Each generator has two terminals, and each needs one of these: 100,000 a year. It carries current from a solder tag inside the case to a lead clamped outside, and must not turn when a pupil screws the cap up or down.

From the inner face of the polycarbonate wall, outward:

- Wall: 0 to 2.2 mm, with a hole 4.15 mm square whose corners are rounded to 5.25 mm across.
- Inside the wall: the tag, 0.4 mm thick, 8.5 mm across, with a 5.3 mm hole.
- Outside: a 0.5 mm spring washer and a 2 mm thin M4 nut, ending at 4.7 mm.
- Cap: M4 brass thread, 6 mm long, starting at the nut. Its blind hole ends at 12.7 mm.

Current is 1.2 A at most. Fork terminals for 4 mm screws must fit over it.

Brass conducts well, takes a rolled thread and resists corrosion; nickel plating keeps the contact bright. At this number the screw is cold headed from wire and thread rolled, with almost no waste.

Under the head is a square neck, 4 mm across flats with its corners trimmed to 5.1 mm. It passes through the tag and keys into the wall, so the cap can't turn the screw. The neck is 2 mm long: 0.4 mm lies in the tag and 1.6 mm in the wall. It ends 0.6 mm below the outer face, so the nut clamps the wall and not the neck.

The domed head, 7.6 mm across, presses the tag on the wall. The shank is 3.55 mm, which rolls up to M4, and the full thread starts one pitch beyond the neck. At 11 mm long, the screw leaves 5.9 mm beyond the nut, nearly all of the cap's thread, and stops short of its closed end.

The model, in FreeCAD:

```python
"""Post screw.

z = 0 is the underside of the head, 0.4 mm inside the wall's inner face; outward is -z.
"""

import FreeCAD as App
import Part
from FreeCAD import Vector

POST_D = 4
POST_L = 11
POST_PITCH = 0.7
POST_HEAD_D, POST_HEAD_H, POST_RIM_H = 7.6, 2.2, 0.5
POST_NECK_D, POST_NECK_L = 5.1, 2  # a square neck, over its corners: it keys the post in the nose wall
POST_BLANK_D = POST_D - 0.65 * POST_PITCH  # the shank, where the rolled thread runs out


def rod(d, z0, z1):
    return Part.makeCylinder(d / 2, z1 - z0, Vector(0, 0, z0))


def post_neck():
    """The square under a post's head."""
    square = Part.makeBox(POST_D, POST_D, POST_NECK_L, Vector(-POST_D / 2, -POST_D / 2, -POST_NECK_L))
    return square.common(rod(POST_NECK_D, -POST_NECK_L, 0))


dome_h = POST_HEAD_H - POST_RIM_H
dome_r = ((POST_HEAD_D / 2) ** 2 + dome_h**2) / (2 * dome_h)
dome = Part.makeSphere(dome_r, Vector(0, 0, POST_HEAD_H - dome_r))

head = rod(POST_HEAD_D, 0, POST_HEAD_H + 1).common(dome)
screw = head.multiFuse([
    post_neck(),
    rod(POST_BLANK_D, -POST_NECK_L - POST_PITCH, -POST_NECK_L),
    rod(POST_D, -POST_L, -POST_NECK_L - POST_PITCH),
]).removeSplitter()

result = screw
Part.show(result)
```
